- Closes the underside of a camera slider's carriage and keeps the brake's pin in place.
- Datum: midway between the rails, on their axes' plane; z up, front is −y.
- It screws against the cast plate's underside at z = 16.7 mm. The plate is about 120 mm square, with a nose reaching y = −68.5 mm.
- Six M3 × 6 screws at (±13, −39), (±13, 39), (46, 0) and (−44, 0) mm.
- Rollers 30 mm across stand at (±33, ±28.5) mm, the rear ones movable by 0.4 mm. The cover must come off without removing them.
- A boss 15 mm across passes through the centre, and a 3 mm rope at (−54.5, 0) mm.
- The brake pin, 3 × 28 mm, lies along x at y = −59.5, z = 20.2 mm in slots open below. The 18 mm wide lever swings down between them.
- The front rail, 25 mm across, has its top at y = −50, z = 12.5 mm.
- 5,000 a year.

The brake pushes its pin upward, so the cover only has to stop the pin from dropping out. A moulding in PA6, 1.5 mm thick, is enough, and it takes knocks without denting.

Four openings of about 32 mm let the cover pass over the fitted rollers, with 0.5 mm to spare beyond the rear pair's movement. The brake can then be reached without upsetting the carriage's play.

At the front, a trough-shaped tongue 27 mm wide runs out under the nose. It drops to z = 12.9 mm but begins at y = −54 mm, which leaves 1 mm to the rail. Two lugs rise from its floor into the pin's slots and end 0.1 mm below the pin: close enough to keep it, without pressing on it. A window 19.4 mm wide between the lugs lets the lever and its roller through.

The screws have 3.6 mm holes and enter the plate by 4.5 mm. All walls are drafted, so the cover needs no slides.

CAD program (build123d, mm):

```python
"""Under cover."""

import math
from build123d import *

PLATE_SIZE, PLATE_BULGE, PLATE_CORNER_R = 120, 2, 24
PLATE_BOTTOM = 16.7
NOSE_Y, NOSE_HALF, NOSE_FLARE, NOSE_BLEND_R, NOSE_R = -68.5, 16, 36, 16, 3
NOTCH_HALF = 9.6
ROPE_HOLE_X, ROPE_HOLE_D = -54.5, 5.2
HUB_BOSS_D = 15
COVER_SCREWS = [(-13, -39), (13, -39), (46, 0), (13, 39), (-13, 39), (-44, 0)]
COVER_T, COVER_INSET, COVER_BEVEL = 1.5, 0.2, 8
TONGUE_HALF, TONGUE_Y, TONGUE_Z, TONGUE_R = 13.5, -72.2, 12.9, 6
TONGUE_ROOT_Y, WINDOW_FRONT, WINDOW_REAR, COVER_HOLE_D = -54, -70.1, -49.8, 3.6
BRAKE_Y = -59.5
BRAKE_Z = 20.2
BRAKE_PIN_D = 3
ROLLER_X = 33
ROLLER_Y = 28.5
ROLLER_D = 30
ECCENTRIC = 0.4
AXLES = [(x, y) for y in (-ROLLER_Y, ROLLER_Y) for x in (-ROLLER_X, ROLLER_X)]
COVER_Z = PLATE_BOTTOM - COVER_T


def tan(degrees):
    return math.tan(math.radians(degrees))


def corners(sketch, test):
    return [v for v in sketch.vertices() if test(v)]


def drafted(outline, height, angle):
    """An upright prism on the outline, whose walls lean inward by the angle."""
    with BuildPart() as prism:
        extrude(outline, amount=height, dir=(0, 0, 1))
        draft([f for f in prism.faces() if abs(f.normal_at().Z) < 0.1], Plane.XY.offset(outline.vertices()[0].Z), angle)
    return prism.part


def plate_outline(inset=0):
    half, front, wide = PLATE_SIZE / 2 - PLATE_BULGE - inset, NOSE_Y + inset, NOSE_HALF - inset / 2
    square = [(-half, -half), (-half, half), (half, half), (half, -half)]
    with BuildSketch() as outline:
        with BuildLine():
            for start, end in zip(square, square[1:] + square[:1]):
                SagittaArc(start, end, PLATE_BULGE)
        make_face()
        fillet(outline.vertices(), PLATE_CORNER_R - inset)
        root = wide + 2 * NOSE_BLEND_R * tan(NOSE_FLARE), front + 2 * NOSE_BLEND_R
        Polygon((-wide, front), (wide, front), root, (-root[0], root[1]), align=None)
        fillet(corners(outline, lambda v: front + 1 < v.Y < 0 and abs(v.X) < wide + 10), NOSE_BLEND_R + inset)
        fillet(corners(outline, lambda v: v.Y < front + 0.1), NOSE_R - inset)
    return outline.sketch


def tongue_trough():
    """The hollow over the tongue, open toward the front."""
    with BuildSketch(Plane.XY.offset(TONGUE_Z + COVER_T)) as floor:
        with Locations((0, TONGUE_ROOT_Y - COVER_T)):
            Rectangle(2 * (TONGUE_HALF - COVER_T), 30, align=(Align.CENTER, Align.MAX))
        with Locations((0, NOSE_Y - 0.1)):
            Rectangle(2 * NOSE_HALF, 10, align=(Align.CENTER, Align.MAX))
    return drafted(floor.sketch, PLATE_BOTTOM - TONGUE_Z - COVER_T, -5)


with BuildSketch(Plane.XY.offset(TONGUE_Z)) as tongue:
    with Locations((0, TONGUE_ROOT_Y)):
        Rectangle(2 * TONGUE_HALF, TONGUE_ROOT_Y - TONGUE_Y, align=(Align.CENTER, Align.MAX))
    fillet(tongue.vertices().group_by(Axis.Y)[0], TONGUE_R)
    fillet(tongue.vertices().group_by(Axis.Y)[-1], COVER_T)
with BuildPart() as cover:
    add(drafted(Plane.XY.offset(COVER_Z) * plate_outline(COVER_INSET + COVER_T * tan(COVER_BEVEL)), COVER_T, -COVER_BEVEL))
    add(drafted(tongue.sketch, PLATE_BOTTOM - TONGUE_Z, -2))
    add(tongue_trough(), mode=Mode.SUBTRACT)
    # two lugs keep the brake's pin in its slot
    with BuildSketch(Plane.XY.offset(BRAKE_Z - BRAKE_PIN_D / 2 - 0.1)):
        with Locations(*[(side * (TONGUE_HALF - 1.7), BRAKE_Y) for side in (-1, 1)]):
            Rectangle(3, 2)
    extrude(amount=BRAKE_Z - BRAKE_PIN_D / 2 - 0.1 - TONGUE_Z - COVER_T, dir=(0, 0, -1), taper=-1)
    # window of the brake, and holes for the hub, the rope and the screws; it passes over the fitted rollers
    with BuildSketch(Plane.XY.offset(TONGUE_Z)):
        with Locations((0, WINDOW_REAR)):
            RectangleRounded(2 * NOTCH_HALF + 0.2, WINDOW_REAR - WINDOW_FRONT, 0.5, align=(Align.CENTER, Align.MAX))
        Circle(HUB_BOSS_D / 2 + 0.8)
        with Locations(*AXLES):
            Circle(ROLLER_D / 2 + ECCENTRIC + 0.5)
        with Locations((ROPE_HOLE_X, 0)):
            Circle(ROPE_HOLE_D / 2 + 0.2)
        with Locations(*COVER_SCREWS):
            Circle(COVER_HOLE_D / 2)
    extrude(amount=PLATE_BOTTOM - TONGUE_Z, taper=0.7, mode=Mode.SUBTRACT)

result = cover.part
```
